- Task: hold a robot's shoulder gearmotor on its axis. Datum: that axis, x rearward, y up.
- Gearmotor: barrel 56 mm across, reaching a radius of about 38 mm at both ends. It must go in unopened. Four M4 screws come through its motor flange at (±23.57, ±23.57), each with a 5 mm steel spacer between the gearmotor and the clamp.
- A separate front clamp half ends at x = -1.75, with its lower edge at y = -38.85. One M4 enters its thread from the rear at y = 33.2. Another, M4 x 40, comes from its side at y = -33.2, head seated at x = -28.
- Turning platform: a vertical edge with M6 threads at x = 9.7, 32.7 and 55.7, y = -75.95.
- Two 4.5 mm leads pass at (18, -51.5).
- Torque: 25.5 N m working, 54 peak. 150 a year.

A closed ring of 56 can't pass ends that reach a 38 radius, so this piece is only the rear half of a clamp, open to the front. It is milled from 12.7 mm 6061-T6 plate.

Its half bore stops at x = 1.75, which leaves slits of 3.5 to the front half, so both screws can squeeze. At 2.7 kN each they grip with 0.15 x 5,400 x 0.056 = 45 N m. The motor's four M4, two of them threaded here, add friction of 4 x 2,700 x 0.15 x 0.0333 = 54 N m. Together that is 99 against a peak of 54.

The foot spreads to three countersunk M6. The outer two are 46 apart and share the peak as 54 / 0.046 = 1,170 N each, or 58 MPa in an M6. A heel runs forward under the front half. The lower clamp screw has 10.25 of thread. The leads pass through a 14 mm hole, and a tie round them butts on the plate beside it.

CAD program (FreeCAD, mm):

```python
"""J2 motor support."""

import FreeCAD as App
import Part
from FreeCAD import Vector
from math import acos, atan2, cos, degrees, dist, radians, sin, sqrt, tan

J2_X, J2_Z = -64.2, 175
PITCH = {2: 0.4, 3: 0.5, 4: 0.7, 5: 0.8, 6: 1, 8: 1.25}  # ISO 261 coarse
TAP_DRILL = {2: 1.6, 3: 2.5, 4: 3.3, 5: 4.2, 6: 5, 8: 6.8}
CLEARANCE = {2: 2.4, 3: 3.4, 4: 4.5, 6: 6.6}  # ISO 273 medium
COUNTERBORE = {3: 6.2, 4: 7.6, 6: 10.6}
SUNK_HEAD = 2.24  # ISO 10642, in thread diameters
DRILL_POINT = 140
INSIDE_CORNER = 3.3
J2_FRAME, J2_BARREL = 57, 56
NEMA_SQUARE = {28: 23, 35: 26, 42: 31, 57: 47.14}
SPACER_HEIGHT = 19
PLATE = 12.7
PLATE_TOP = SPACER_HEIGHT + PLATE
TURRET_HEIGHT = 63
TURRET_SINK = 3
TURRET_Z = PLATE_TOP - TURRET_SINK
TURRET_TOP = TURRET_Z + TURRET_HEIGHT
PLATFORM_Z = TURRET_TOP + 1
PLATFORM_TOP = PLATFORM_Z + PLATE
FOOT_FRONT, FOOT_REAR = -86, -1  # the toe is drawn in a little, to clear a motor on the robot's base as the platform turns
SUPPORT_R, SUPPORT_SLIT, SUPPORT_SCREWS, SUPPORT_CABLE = 38, 3.5, (-8.5, -31.5, -54.5), (18, -51.5, 14)
CLAMP_SCREW_AT = (11, 33.2)
SUPPORT_LEDGE, HEEL_SCREW_AT, HEEL_SCREW_LENGTH = -39, (-28, -CLAMP_SCREW_AT[1]), 40  # the ring's front half is a cap, so that the gearmotor goes in whole


def circle_of(radius, count, start=0):
    return [polar(radius, start + k * 360 / count) for k in range(count)]


def polar(radius, angle):
    return radius * cos(radians(angle)), radius * sin(radians(angle))


J2_MOTOR_SCREWS = circle_of(NEMA_SQUARE[J2_FRAME] / sqrt(2), 4, 45)


def wrap(*wheels):
    """The outline drawn taut round circles (x, y, r), taken counter-clockwise."""
    pairs = list(zip(wheels, wheels[1:] + wheels[:1]))
    normals = [degrees(atan2(b[1] - a[1], b[0] - a[0]) - acos((a[2] - b[2]) / dist(a[:2], b[:2]))) for a, b in pairs]

    def rim(wheel, angle):
        x, y = polar(wheel[2], angle)
        return Vector(wheel[0] + x, wheel[1] + y, 0)

    edges = []
    for k, (a, b) in enumerate(pairs):
        if a[2]:
            middle = normals[k - 1] + (normals[k] - normals[k - 1]) % 360 / 2
            edges.append(Part.Arc(rim(a, normals[k - 1]), rim(a, middle), rim(a, normals[k])).toShape())
        edges.append(Part.LineSegment(rim(a, normals[k]), rim(b, normals[k])).toShape())
    return Part.Face(Part.Wire(edges))


def drilled(at, way, *steps):
    """The solids of a stepped hole (diameter, depth), ... that enters at a point and runs the given way."""
    solids = []
    for (d, depth), (next_d, next_depth) in zip(steps, steps[1:]):
        if depth == next_depth:
            continue
        start, length = at + way * depth, next_depth - depth
        if d == next_d:
            solids.append(Part.makeCylinder(d / 2, length, start, way))
        else:
            solids.append(Part.makeCone(d / 2, next_d / 2, length, start, way))
    return solids


def plain(at, way, d, depth):
    return drilled(at, way, (d, 0), (d, depth))


def point_of(d):
    return d / 2 / tan(radians(DRILL_POINT / 2))


def tapped(at, way, d, engaged):
    """A blind thread for a screw that enters so far."""
    core, thread, hole = TAP_DRILL[d], engaged + 1.6 * PITCH[d], engaged + 3.2 * PITCH[d]
    return drilled(at, way, (d, 0), (d, thread), (core, thread), (core, hole), (0, hole + point_of(core)))


def countersunk(at, way, d, depth):
    return drilled(at, way, (SUNK_HEAD * d, 0), (CLEARANCE[d], (SUNK_HEAD * d - CLEARANCE[d]) / 2), (CLEARANCE[d], depth))


def counterbored(at, way, d, sink, depth):
    return drilled(at, way, (COUNTERBORE[d], 0), (COUNTERBORE[d], sink), (CLEARANCE[d], sink), (CLEARANCE[d], depth))


DECK, KEEL = PLATFORM_TOP - J2_Z, PLATFORM_Z - J2_Z  # the platform's faces, from the J2 axis


def cheek_outline(radius):
    """Side of the motor support, drawn taut round its ring and foot."""
    return wrap((0, 0, radius), (FOOT_FRONT - J2_X, KEEL, 0), (FOOT_REAR - J2_X, KEEL, 0), (FOOT_REAR - J2_X, DECK, 0))


SUPPORT_HOLES = [(x - J2_X, KEEL + PLATE / 2) for x in SUPPORT_SCREWS]

part = cheek_outline(SUPPORT_R).extrude(Vector(0, 0, PLATE))
part = part.cut(Part.makeCylinder(J2_BARREL / 2, PLATE))
part = part.cut(Part.makeCylinder(SUPPORT_CABLE[2] / 2, PLATE, Vector(SUPPORT_CABLE[0], SUPPORT_CABLE[1], 0)))

# open to the front, for the gearbox and the cap
opening = Part.makeBox(2 * SUPPORT_R, 3 * SUPPORT_R, PLATE, Vector(SUPPORT_SLIT / 2 - 2 * SUPPORT_R, SUPPORT_LEDGE, 0))
inside_corner = Vector(SUPPORT_SLIT / 2, SUPPORT_LEDGE, PLATE / 2)
opening = opening.makeFillet(INSIDE_CORNER, [e for e in opening.Edges if (e.CenterOfMass - inside_corner).Length < 0.001])
part = part.cut(opening)

holes = []
for x, y in J2_MOTOR_SCREWS:
    if x > 0:
        holes += plain(Vector(x, y, PLATE), Vector(0, 0, -1), 4, PLATE)
for x, y in SUPPORT_HOLES:
    holes += countersunk(Vector(x, y, 0), Vector(0, 0, 1), 6, PLATE)
holes += counterbored(Vector(CLAMP_SCREW_AT[0] + 20, CLAMP_SCREW_AT[1], PLATE / 2), Vector(-1, 0, 0), 4, 20, 20 + CLAMP_SCREW_AT[0])
holes += tapped(Vector(0, HEEL_SCREW_AT[1], PLATE / 2), Vector(1, 0, 0), 4, HEEL_SCREW_LENGTH + HEEL_SCREW_AT[0])
for hole in holes:
    part = part.cut(hole)

result = part.removeSplitter()
Part.show(result)
```
